The yoke tops a robot's turning neck and carries its nodding head.

Datum: where nod axis (x) and roll axis (y, to the back) cross; z up.
- Hub face at z = -24: M3 threads (±4, ±12.5), 4 mm dowel at (-12, 0) 4 mm proud, end of a 12/8 mm tube 2.5 mm proud. A 6 mm cable rises through it.
- Nod bearings 3 × 10 × 4, inner faces at x = ±13. Between them nods a cross, 22 × 22 × 10 high, with a spacer 5 mm in diameter and 2 mm long at each bearing.
- Two rods' ball links on one M3 bolt along x, at y = 30, z = 0, from x = ±17.5 outward. Each rod pushes 121 N for an instant with the head level, and up to 225 N with it nodded right forward and rolled right over.
- An 8 mm spring pulls from (0, 30, 8) to the head at (0, 30, 62).
- The head's fork, within x = ±8.5 and y = ±18, nods ±25° and rolls ±15° between the arms.
- The head's tail ends at y = 19, z = 17 to 21. Keep a 12 mm finger from behind out of the gap under it.

60 a year.

Everything here pulls on two arms, so the print direction matters most. The yoke is PETG, printed on its side: the layers then run along the arms and levers. The bearing seats are bored afterwards.

Each arm is 6 mm thick, from x = 11.5 to 17.5. Its seat opens outward and has a shoulder for the bearing's outer ring. Behind, the arm runs on as a lever to the rods' bolt. At its root it is 16 mm high. There 121 N at 22 mm gives about 12 MPa, and 225 N about 23 MPa, roughly half of what PETG bears along its layers. A round bar joins the levers, carries the bolt and has a lug for the spring's hook. A bevel inside each lever, 2 × 5 mm, makes room for the fork when it is tipped back and rolled.

A guard rises from the bar to z = 18. It leans back, because the spring does so too when the head tips back.

The flange is 6 mm thick. Its bore narrows to 7 mm over the tube's end and flares upward, so the cable stays off the tube's edge.

The part in CadQuery (millimetres):

```python
"""Yoke."""

import cadquery as cq

GIMBAL_Z = 235
FAR = 300
SLIDE = 0.2  # play at each side of a printed fit
CLEAR = {2: 2.4, 3: 3.4, 4: 4.5}  # holes for screws, ISO 273
LEAD_IN = 0.5
EDGE = 0.3
PRESS = 0.06
BEARING_623 = (3, 5.2, 5.8, 10, 4)
POST_TOP = 200
SPINDLE_D = 12
SPINDLE_PILOT = 2.5
HUB_HIGH = 10
NOSE = 1
HUB_SCREWS, HUB_DOWEL, DOWEL = [(x, y) for x in (-4, 4) for y in (-12.5, 12.5)], 12, (4, 14)
HUB_Z = POST_TOP + NOSE + HUB_HIGH  # height above the table, like GIMBAL_Z; the hub face under the yoke
LIP_D = 7  # the yoke stands in over the tube's bore, and keeps the cable off its edge
CROSS = 22
SPACER = (5, 2)
EAR_SPAN, EAR_R, YOKE_BASE, YOKE_FLANGE, YOKE_TIE = (11.5, 17.5), 8, (HUB_Z - GIMBAL_Z, -18), 40, 8
YOKE_RELIEF = (2, 5)  # a bevel inside each arm, room for the fork when it is tipped back and rolled: width, height
PIVOT_SEAT = CROSS / 2 + SPACER[1]
LEVER = 30
SPRING_Z = 8
NAPE_GUARD = [(LEVER, -4), (33.5, -3), (47.5, 16.5), (47, 18), (45.2, 18), (35, 3), (LEVER, 3)]  # y, z


def seat_bore(d, deep):
    """A seat with a lead-in, sunk under the origin."""
    return (
        cq.Workplane("XZ")
        .polyline([(0, -deep), (d / 2, -deep), (d / 2, -LEAD_IN), (d / 2 + 2 * LEAD_IN, LEAD_IN), (0, LEAD_IN)])
        .close()
        .revolve(360, (0, 0, 0), (0, 1, 0))
    )


def hub_seat(body, mouth):
    """What the hub asks of the yoke: a seat for the tube's end, a slot for the dowel, four holes, and a flared lip for the cable."""
    bottom, top = YOKE_BASE
    floor = SPINDLE_PILOT + EDGE
    seat = seat_bore(SPINDLE_D + SLIDE, floor).rotate((0, 0, 0), (1, 0, 0), 180).translate((0, 0, bottom))
    lip = (
        cq.Workplane("XZ")
        .moveTo(mouth / 2, top)
        .lineTo(0, top)
        .lineTo(0, bottom)
        .lineTo(LIP_D / 2, bottom)
        .lineTo(LIP_D / 2, bottom + floor + 1)
        .tangentArcPoint((mouth / 2, top), relative=False)
        .close()
        .revolve(360, (0, 0, 0), (0, 1, 0))
    )
    slot = (
        cq.Workplane("XY", origin=(-HUB_DOWEL, 0, bottom))
        .slot2D(DOWEL[0] + 1, DOWEL[0] + SLIDE)
        .extrude(DOWEL[1] + 1 - HUB_HIGH)
    )
    screws = (
        cq.Workplane("XY", origin=(0, 0, bottom))
        .pushPoints(HUB_SCREWS)
        .circle(CLEAR[3] / 2)
        .extrude(top - bottom)
    )
    return body.cut(seat).cut(lip).cut(slot).cut(screws)


def pivot_seats(body):
    """Seats for 623 bearings, open outward, with a shoulder for the outer ring."""
    seat = seat_bore(BEARING_623[3] - PRESS, EAR_SPAN[1] - PIVOT_SEAT)
    for side in (1, -1):
        body = body.cut(seat.rotate((0, 0, 0), (0, 1, 0), side * 90).translate((side * EAR_SPAN[1], 0, 0)))
    return body.cut(cq.Workplane("YZ").circle((BEARING_623[3] - 2.5) / 2).extrude(EAR_SPAN[1], both=True))


def spring_eye(body, z, way):
    """A lug with a hole for the balance spring's hook."""
    lug = (
        cq.Workplane("YZ")
        .polyline([(LEVER - 3, z), (LEVER + 3, z), (LEVER + 4, z + 5 * way), (LEVER - 4, z + 5 * way)])
        .close()
        .extrude(1.5, both=True)
    )
    hole = cq.Workplane("YZ").center(LEVER, z + 2.5 * way).circle(1).extrude(1.5, both=True)
    return body.union(lug).cut(hole)


tie = YOKE_TIE / 2
base = (
    cq.Workplane("XY", origin=(0, 0, YOKE_BASE[0]))
    .circle(YOKE_FLANGE / 2)
    .extrude(YOKE_BASE[1] - YOKE_BASE[0])
    .intersect(cq.Workplane("XY").box(2 * EAR_SPAN[1], FAR, FAR))
)

arm = (
    cq.Workplane("YZ", origin=(EAR_SPAN[0], 0, 0))
    .polyline([
        (-EAR_R, YOKE_BASE[0]), (EAR_R, YOKE_BASE[0]), (EAR_R, -12), (LEVER, -tie), (LEVER, tie),
        (EAR_R, tie), (tie, EAR_R), (-tie, EAR_R), (-EAR_R, tie),
    ])
    .close()
    .extrude(EAR_SPAN[1] - EAR_SPAN[0])
)
relief = (
    cq.Workplane("XZ", origin=(0, EAR_R, 0))
    .polyline([(EAR_SPAN[0], tie - YOKE_RELIEF[1]), (EAR_SPAN[0] + YOKE_RELIEF[0], tie), (EAR_SPAN[0], tie)])
    .close()
    .extrude(-(LEVER - tie - 1 - EAR_R))
)
arm = arm.cut(relief)

tie_bar = cq.Workplane("YZ").center(LEVER, 0).circle((YOKE_TIE + 1) / 2).extrude(EAR_SPAN[1], both=True)
guard = cq.Workplane("YZ").polyline(NAPE_GUARD).close().extrude(EAR_SPAN[1], both=True)

yoke = base.union(arm).union(arm.mirror("YZ")).union(tie_bar).union(guard)
yoke = spring_eye(yoke, SPRING_Z, -1)
yoke = hub_seat(yoke, 9)
yoke = pivot_seats(yoke)
yoke = yoke.cut(cq.Workplane("YZ").center(LEVER, 0).circle((3 + SLIDE) / 2).extrude(FAR, both=True))

result = yoke
```
